In a powered knee, a ball screw pulls and pushes on a pair of levers. Please design the piece that joins the ball nut to them.

The nut has a threaded nose, M20 × 1 and 10 mm long, which must be held with its axis square to the levers' pins and crossing them. The levers' inner faces are 40 mm apart. From each, a steel pin points inward: first a 0.7 mm collar, then a journal 7.97 mm across and 6 mm long.

Over the knee's full range, the piece turns about 105° on these pins. It swings through up to 70° at every step of a walking patient, with 905 N in steady work and 2.4 kN at peak. Nobody will grease it. The need is 60 a year.

The pins are steel, so the block itself can be the bearing, without separate bushes. That calls for phosphor bronze, milled from a block of 28 × 38 × 14 mm.

Between its chamfers each journal bears on about 4.7 mm. In steady work that gives 453 N / (8 × 4.7) = 12 MPa, and 32 MPa at peak. Both are fair for slow swinging, though wear without grease should be tested.

The width of 38 mm leaves 0.3 mm of float to each pin's collar, so the block turns freely without wandering. The thread goes right through the middle, and the two 8 mm pin holes, 0.03 mm wider than the journals, are reamed in line, square to its axis and crossing it. Nine millimetres of bronze remain between thread and side face, so the pins don't reach the nut. Across the other way the wall is 4 mm. The 14 mm height takes the whole 10 mm nose. The screw's torque on the nut turns round as it pulls and pushes, and could unscrew the nose. So the nut is tightened until its shoulder seats on the block, and medium thread-locker on the nose, kept out of the pin holes, holds it there.

The part in FreeCAD (millimetres):

```python
"""Nut block. Bronze; the ball nut screws into it, and it swings on the lever's pins."""

import FreeCAD as App
import Part
from FreeCAD import Vector

NUT_NOSE = (20, 10)
PIN_D = 8
NUT_BLOCK = (28, 38, 14)
LEAD_IN = 0.5
SIDES = {-1: "right", 1: "left"}
Y = Vector(0, 1, 0)


def holes(shape, points, d):
    """Holes right through, along Z."""
    return shape.cut([Part.makeCylinder(d / 2, 2400, Vector(p[0], p[1], -1200)) for p in points])


def lead_in(shape, at, way, d):
    return shape.cut(Part.makeCone(d / 2 + LEAD_IN, d / 2, LEAD_IN, at, way))


def seat(shape, at, way, d, depth):
    """A fit of a given depth, with a lead-in; here it opens into the thread."""
    shape = shape.cut(Part.makeCylinder(d / 2, depth, at, way))
    return lead_in(shape, at, way, d)


nut = Part.makeBox(*NUT_BLOCK, Vector(-NUT_BLOCK[0] / 2, -NUT_BLOCK[1] / 2, -NUT_BLOCK[2] / 2))
nut = holes(nut, [(0, 0)], NUT_NOSE[0])  # M20 x 1; the nose is tightened to its shoulder, with medium thread-locker
for s in SIDES:
    nut = seat(nut, Vector(0, s * NUT_BLOCK[1] / 2, 0), Y * -s, PIN_D, NUT_BLOCK[1] / 2)

result = nut.removeSplitter()
Part.show(result)
```
